A desk robot's arm turns on this piece, which an M3 knob with a 6.4 mm collar clamps into a fixed socket. Measured outward from the socket's floor, there is an undercut of 6.2 mm diameter up to 0.7, then a hexagon 5.02 mm across flats up to the mouth at 4.2. The arm lies from 6.2 to 7.8 at its hub, with a 5.5 mm bore and a spot face 7 mm wide on the outside. A wave spring between mouth and arm pushes outward with 32 N; it is 2 mm high when fitted and 3.8 mm when free. The arm's drag of 45 mN m must not reach the knob, and a push on the hand loads the arm's retention with 91 N. With the knob undone, the arm must still be centred. 400 are needed a year.

If the knob pressed on the arm directly, each wave of the arm could undo it. The sleeve therefore takes the drag through a hexagon, 4.96 mm across flats, in the socket. The knob clamps it to the floor through a 3.2 mm bore.

It is turned from stainless 303 and the hexagon is then milled. The journal is 5.46 mm in diameter, 0.04 mm under the arm's bore. Its flange, 6.8 mm across and 0.6 mm thick, fits the spot face and holds the arm: 91 N over π × 5.46 × 0.6 mm² is only 9 MPa in shear.

The length under the flange is 7.8 mm, so the floor and not the spring sets the arm's place. When the free spring lifts it by 1.8 mm, 2.4 mm is still in the socket. The last 0.9 mm is round, 4.8 mm across, and passes through the undercut to the floor.

The part in CadQuery (millimetres):

```python
"""Shoulder sleeve."""

import math

import cadquery as cq

M3_CLEAR = 3.2
RUN = 0.04  # taken off a shaft that turns or slides in a reamed hole
SPRING_H = 2
PIVOT_D = 5.5
SOCKET_H = 4.2
SLEEVE_FLANGE_D, SLEEVE_FLANGE_T = 6.8, 0.6
SLEEVE_AF, SLEEVE_END_D, SLEEVE_END_H = 4.96, 4.8, 0.9
HUB_T = 1.6
SLEEVE_L = HUB_T + SPRING_H + SOCKET_H
SLEEVE_FLAT_L = SOCKET_H + 0.5


def turned(profile):
    """The half section (radius, height) of a round piece, revolved about Z."""
    return cq.Workplane("XZ").polyline(profile).close().revolve(360, (0, 0), (0, 1))


def sleeve_profile():
    """z = 0 is the underside of the flange."""
    end, journal, flange, hole = SLEEVE_END_D / 2, (PIVOT_D - RUN) / 2, SLEEVE_FLANGE_D / 2, M3_CLEAR / 2
    step = SLEEVE_END_H - SLEEVE_L
    return [(hole, -SLEEVE_L), (end - 0.2, -SLEEVE_L), (end, 0.2 - SLEEVE_L), (end, step), (journal, step + journal - end),
            (journal, 0), (flange, 0), (flange, SLEEVE_FLANGE_T), (hole, SLEEVE_FLANGE_T)]


flats = (
    cq.Workplane("XY", origin=(0, 0, -SLEEVE_L))
    .circle(SLEEVE_FLANGE_D / 2)
    .polygon(6, SLEEVE_AF / math.cos(math.pi / 6))
    .extrude(SLEEVE_FLAT_L)
)
sleeve = turned(sleeve_profile()).cut(flats)

result = sleeve
```
